We need an engine cowl for the tail of a toy racing car: a show piece that hides two screw points and takes nothing but knocks and small hands.

Datum is the rear axle centre, y to the tail, z up. The cowl stands on a flat roof at z 14 that runs from y −31 to 15 and is 1.6 mm thick. The roof has two 2.6 mm holes, at (0, −10) and (0, 8), reached from inside before the tail is closed. The feet of the wing stand at x ±19.7 and beyond, from y −6.3 to 13.8. When the toy folds flat, the robot's neck comes down over the front of the cowl, so stay below z 32. It is used indoors. Yearly need: 60,000.

Nothing here carries load, so shape and a clean outside decide. I mould it in ABS as an open shell, 1.6 mm thick, drawn straight off its core.

A low hump 36 mm wide fits between the wing's feet with 1.7 mm to spare on each side. A centre ridge and two pods at x ±12 rise from it to about z 26, well under the neck. All are smooth humps with closed, domed ends, and each is hollowed from below, so the wall stays even and the thick ridge doesn't sink, though a faint ring can show where its two screw bosses join it. Five ribs, 0.7 mm proud, cross the ridge.

Screws from inside leave the outside free of heads. Two 4.8 mm bosses stand over the roof's holes, with pilots 7.4 mm deep in front and 9.3 mm behind. A 2.3 x 7 screw loses 1.6 mm in the roof and bites 5.4 mm, clear of the bottom of its pilot.

The pilots differ because the ridge's top is at z 23 over the front one and z 25.3 over the rear one. If both were 8 mm deep, they would end at z 22. That would leave only 1 mm of skin in front, and behind it a solid lump 3.3 mm thick, twice the wall, which would sink in the show face. At 7.4 mm, the front pilot leaves 1.6 mm over it. At 9.3 mm, the rear one leaves 2 mm over its middle and 1.3 mm at its rear edge, where the ridge's domed end falls away; 0.4 mm deeper, and the skin there would be down to 1 mm too. The screws end 2 mm short of the front pilot's bottom and 3.9 mm short of the rear one's.

CAD program (CadQuery, mm):

```python
"""Cowl."""

import math
import cadquery as cq

WALL = 1.6
DRAFT = 1.0
PILOT = 1.8
BOSS = 4.8
TAIL_TOP = 14
COWL_SCREWS = [(0, -10), (0, 8)]
COWL_PILOTS = (7.4, 9.3)  # their depths: each ends about a wall's thickness under the ridge
COWL = [(-23, 15, 19.5, 3), (-8, 18, 21.5, 3), (15, 17.5, 21.5, 3)], (10, 7)
COWL_RIDGE = [(-19, 5.5, 23, 2.6), (-5, 7, 26, 2.6), (13, 6.5, 25.5, 2.6)], (9, 6)
COWL_POD, COWL_POD_AT = ([(-16, 4.6, 23, 2.2), (-2, 5.6, 26.5, 2.2), (14, 5, 25, 2.2)], (9, 6)), 12
COWL_RIBS = (-9, -5.5, -2, 1.5, 5)


def sin(degrees):
    return math.sin(math.radians(degrees))


def cos(degrees):
    return math.cos(math.radians(degrees))


def tan(degrees):
    return math.tan(math.radians(degrees))


def post(at, d, z0, z1, draft=0.6):
    return cq.Solid.makeCone(d / 2, d / 2 - (z1 - z0) * tan(draft), z1 - z0, cq.Vector(*at, z0))


def boss(at, tip, root, d=BOSS):
    """A boss of diameter d at its tip, which thickens toward its root."""
    return post(at, d, tip, root, -0.6)


def pilot(at, mouth, end):
    return post(at, PILOT + 0.05, mouth, end, 0.55)


def arch(x, y0, y1, top, fullness, floor, slope):
    """A section across X that stands on the floor from y0 to y1, and leans in by slope. Fullness 2 is an ellipse, 6 nearly square."""
    middle, half, high = (y0 + y1) / 2, (y1 - y0) / 2, top - floor
    lean, power = min(slope * high, 0.6 * half), 2 / fullness
    rise = [abs(sin(k / 2)) ** power if 0 < k < 360 else 0 for k in range(361)]
    fine = [cq.Vector(x, middle + (half - lean * r) * math.copysign(abs(cos(k / 2)) ** power, cos(k / 2)), floor + high * r) for k, r in enumerate(rise)]
    run = [0]
    for a, b in zip(fine, fine[1:]):
        run.append(run[-1] + (b - a).Length)
    points = [fine[0]]
    for k in range(1, 12):
        s = run[-1] * k / 12
        i = sum(r <= s for r in run) - 1
        points.append(fine[i] + (fine[i + 1] - fine[i]) * ((s - run[i]) / (run[i + 1] - run[i])))
    points.append(fine[-1])
    tangents = [cq.Vector(0, -lean, sign * high).normalized() * (run[-1] / 12) for sign in (1, -1)]
    curve = cq.Edge.makeSpline(points, tangents=tangents, parameters=list(range(13)), scale=False)
    return cq.Wire.assembleEdges([curve, cq.Edge.makeLine(points[-1], points[0])])


def domed(row, depth):
    """The rows that close an end over depth."""
    x, y0, y1, top, fullness = row
    middle, half = (y0 + y1) / 2, (y1 - y0) / 2
    return [(x + depth * (1 - math.sqrt(1 - f * f)), middle - half * f, middle + half * f, top * f, fullness) for f in (0.2, 0.3, 0.4, 0.5, 0.6, 0.7, 0.8, 0.87, 0.93, 0.97, 0.99, 1)]


def evenly(rows, count=22):
    """Rows at even steps, on curves that pass through the given ones and never overshoot them."""
    steps = [math.hypot(b[0] - a[0], max(abs(v - u) for u, v in zip(a[1:4], b[1:4]))) for a, b in zip(rows, rows[1:])]
    rates = [[(v - u) / h for u, v in zip(a, b)] for a, b, h in zip(rows, rows[1:], steps)]
    slopes = [rates[0], *([2 * p * q / (p + q) if p * q > 0 else 0 for p, q in zip(a, b)] for a, b in zip(rates, rates[1:])), rates[-1]]
    found = []
    for i in range(count):
        s, k = i * sum(steps) / (count - 1), 0
        while k < len(steps) - 1 and s > steps[k]:
            s, k = s - steps[k], k + 1
        t, h = s / steps[k], steps[k]
        found.append([(1 + 2 * t) * (1 - t) ** 2 * a + t * (1 - t) ** 2 * h * p + t * t * (3 - 2 * t) * b + t * t * (t - 1) * h * q for a, b, p, q in zip(rows[k], rows[k + 1], slopes[k], slopes[k + 1])])
    return found


def neighbours(rows):
    return zip(rows[:1] + rows[:-1], rows, rows[1:] + rows[-1:])


def hull(rows, domes, inset=0.0):
    """A smooth hump along X through rows (x, y from, y to, height, fullness), standing on z = 0 with draft.
    domes: the depth over which each end closes. With inset: the room under a wall that thick."""
    rows = [(r[0], *(r[i] + sign * inset * math.hypot(1, (b[i] - a[i]) / (b[0] - a[0])) for i, sign in ((1, 1), (2, -1), (3, -1))), r[4]) for a, r, b in neighbours(rows)]
    for sign, dome in zip((1, -1), domes):
        first, *rest = rows[::sign]
        rows = (domed((first[0] + sign * inset, *first[1:]), sign * (dome - inset)) + rest)[::sign]
    floor = -1 if inset else 0
    steep = lambda a, b: min(math.hypot(1, max(abs(b[1] - a[1]), abs(b[2] - a[2])) / (b[0] - a[0])), 4)
    return cq.Solid.makeLoft([arch(*r, floor, tan(2) * steep(a, b)) for a, r, b in neighbours(evenly(rows))])


def lengthwise(rows, domes, floor, inset=0.0):
    """A hull along Y through rows (y, half width, top, fullness), standing on z = floor."""
    hump = hull([(y, -half, half, top - floor, fullness) for y, half, top, fullness in rows], domes, inset)
    return hump.rotate(cq.Vector(0, 0, 0), cq.Vector(0, 0, 1), 90).translate(cq.Vector(0, 0, floor))


def pods(inset):
    pod = lengthwise(*COWL_POD, TAIL_TOP, inset).translate(cq.Vector(COWL_POD_AT, 0, 0))
    return [pod, pod.mirror("YZ")]


ridge = lengthwise(*COWL_RIDGE, TAIL_TOP)
ribs = (
    cq.Workplane("XY", origin=(0, 0, 21))
    .pushPoints([(0, y) for y in COWL_RIBS])
    .rect(9.2, 1.8)
    .extrude(7, taper=DRAFT)
    .intersect(cq.Workplane(obj=ridge.translate(cq.Vector(0, 0, 0.7))))
)
room = (
    lengthwise(*COWL, TAIL_TOP, WALL)
    .fuse(lengthwise(*COWL_RIDGE, TAIL_TOP, WALL), *pods(WALL))
    .cut(*(boss(at, TAIL_TOP, 30) for at in COWL_SCREWS))
)

cowl = (
    cq.Workplane(obj=lengthwise(*COWL, TAIL_TOP).fuse(ridge, *pods(0)).clean())
    .union(ribs)
    .cut(cq.Workplane(obj=room))
)
for at, depth in zip(COWL_SCREWS, COWL_PILOTS):
    cowl = cowl.cut(cq.Workplane(obj=pilot(at, TAIL_TOP, TAIL_TOP + depth)))

result = cowl
```
